This pin carries one guide roller between the two plates of a lifting carriage, which are 39 mm apart and 3 mm thick. Measured from one plate's inner face, the roller starts at 2 mm and is 35 mm wide. It has a 6000 bearing, 10 × 26 × 8 mm, flush with each end; a loose ring 1.9 mm thick fills the far gap. M6 button screws, 12 mm long, come through 6.6 mm holes or slots in the plates. The roller's flange brings in up to 650 N along the axis, 24 mm off centre. Dust and slurry surround it. At eight per machine, 2,400 are made each year.

The pin must space the plates, locate the bearings and take a screw at each end. I turn it in 11SMnPb30, which cuts quickly, from 14 mm bar, the collar's own diameter.

- **Length:** 39 mm. Collar, roller and ring add up to 38.9 mm, so the screws clamp the plates on the pin and not on the bearings.
- **Collar:** 14 mm across and 2 mm thick. It touches only the bearing's inner ring.
- **Shank:** 9.99 mm, which slides into the 10 mm bores by hand, with a 0.5 mm chamfer to lead it in.
- **Threads:** M6, 12 mm deep at each end. The screws reach 9 mm in, and solid metal stays in the middle.

The off-centre load is a couple of 15.6 N m, or 400 N at each plate. At the bearing's middle, 6 mm in, that is 2.4 N m over 85 mm³ of tapped section: 28 MPa. The pin is blackened.

The part in CadQuery (millimetres):

```python
"""Roller axle. z runs along the pin from its middle; the plate face at the collar, from which the brief measures, is at z = -19.5."""

import cadquery as cq

PITCH = {3: 0.5, 4: 0.7, 6: 1, 8: 1.25, 12: 1.75}  # coarse threads
EDGE = 0.5
CARRIAGE_GAP = 39  # between the plates
ROLLER_W = 35
ROLLER_TAP, ROLLER_DRILL = 12, 15


def tapped(d, thread, depth):
    """Blind tapped holes: the thread, the tap drill beyond it, and its point."""
    core = round(d - PITCH[d], 1)
    return (
        cq.Workplane("XZ")
        .polyline([
            (0, 0),
            (d / 2, 0),
            (d / 2, -thread),
            (core / 2, -thread),
            (core / 2, -depth),
            (0, -depth - 0.3 * core),
        ])
        .close()
        .revolve(360, (0, 0), (0, 1))
    )


ROLLER_AXLE_D, COLLAR_D, COLLAR_T = 9.99, 14, (CARRIAGE_GAP - ROLLER_W) / 2

collar = (
    cq.Workplane("XY", origin=(0, 0, -CARRIAGE_GAP / 2))
    .circle(COLLAR_D / 2)
    .extrude(COLLAR_T)
)
hole = tapped(6, ROLLER_TAP, ROLLER_DRILL).translate((0, 0, CARRIAGE_GAP / 2))

axle = (
    cq.Workplane("XY", origin=(0, 0, -CARRIAGE_GAP / 2))
    .circle(ROLLER_AXLE_D / 2)
    .extrude(CARRIAGE_GAP)
    .faces(">Z")
    .edges()
    .chamfer(EDGE)
    .union(collar)
    .cut(hole)
    .cut(hole.mirror("XY"))
)

result = axle
```
